Background: the stator of a 24 mm brushless motor is a stack of identical thin sheets, glued together, coated and wound. One aircraft has four motors.

The sheet must suit:
- a core tube 8.6 mm across with a flat 4.05 mm from its axis, which sets the angle of every sheet; glue needs about 0.02 mm all round;
- a ledge 9.4 mm across under the stack;
- fourteen magnets turning round it, inner faces at a radius of 10.2 mm;
- a three-phase winding of 0.3 mm wire, over a 0.12 mm coating in the slots;
- a finished stack 3.8 to 3.9 mm high.

The motor gives 0.075 N m at its peak and turns at 27,000 rpm, so the field alternates at 3,150 Hz. Our thinnest electrical steel is 0.35 mm. With all sheets counted, we need 22,000 a year.

At 3,150 Hz eddy currents heat the iron, so I use the thinnest sheet we have, 0.35 mm M270-35A. Eleven make a stack of 3.85 mm. At 22,000 a year a progressive die pays for itself and repeats the shape exactly.

The rim is 20 mm across, which leaves a 0.2 mm gap to the magnets. Twelve teeth suit three phases, and against fourteen poles they spread the magnetic detents over 84 small steps a turn.

Each tooth is 1.5 mm wide along its length, so the flux isn't choked halfway, and ends in a wider shoe that holds the coil in and faces more of the magnet. The slot mouths are 1.2 mm; after coating, 0.96 mm is left for the 0.3 mm wire to pass. The ring that joins the teeth is about 1.2 mm wide.

The bore is 8.64 mm with a flat at 4.07, which gives the glue its room and lines up the teeth without a jig mark.

The part in build123d (millimetres):

```python
"""Stator lamination."""

import functools
import math
from build123d import *

TUBE_D = 8.6
TUBE_FLAT = 4.05  # from the axis; the same flat in each sheet lines up the teeth, and clocks the stator on its base
STATOR_D = 20
TEETH = 12
LAMINATION_T = 0.35
YOKE_R, TOOTH_W, SHOE_R, SLOT_OPENING, BOND = 5.5, 1.5, 9.3, 1.2, 0.04


def turned(point, angle):
    a = math.radians(angle)
    return point[0] * math.cos(a) - point[1] * math.sin(a), point[0] * math.sin(a) + point[1] * math.cos(a)


def outline(corners):
    """A flat shape from its corners (x, y, radius)."""
    ends = []
    for before, (x, y, radius), after in zip(corners[-1:] + corners, corners, corners[1:] + corners[:1]):
        at = Vector(x, y)
        back, on = (Vector(*before[:2]) - at).normalized(), (Vector(*after[:2]) - at).normalized()
        half = math.radians(back.get_angle(on)) / 2
        run = radius / math.tan(half)
        ends.append((at + back * run, at + (back + on).normalized() * (radius / math.sin(half) - radius), at + on * run))
    with BuildSketch() as shape:
        with BuildLine():
            for (start, middle, end), following in zip(ends, ends[1:] + ends[:1]):
                if (end - start).length > 1e-6:
                    ThreePointArc(start, middle, end)
                Line(end, following[0])
        make_face()
    face = shape.face()
    return face if face.normal_at().Z > 0 else -face


def stator_slot():
    """One slot between two teeth, along x; it runs out past the rim."""
    def flank(radius):
        return turned((radius, -TOOTH_W / 2), 180 / TEETH)

    (x0, y0), (x1, y1), lip, out = flank(YOKE_R), flank(SHOE_R - 0.2), SLOT_OPENING / 2, STATOR_D / 2 + 1
    half = [(x0, y0, 0.3), (x1, y1, 0.3), (SHOE_R + 0.1, lip, 0.2), (out, lip, 0)]
    return [(x, -y, r) for x, y, r in half] + half[::-1]


@functools.cache
def make_lamination():
    with BuildSketch() as bore:
        Circle((TUBE_D + BOND) / 2)
        split(bisect_by=Plane.YZ.offset(TUBE_FLAT + BOND / 2), keep=Keep.BOTTOM)
    with BuildPart() as lamination:
        with BuildSketch():
            Circle(STATOR_D / 2)
            add(bore.sketch, mode=Mode.SUBTRACT)
            with PolarLocations(0, TEETH):
                add(outline(stator_slot()), mode=Mode.SUBTRACT)
        extrude(amount=LAMINATION_T)
    return lamination.part


result = make_lamination()
```
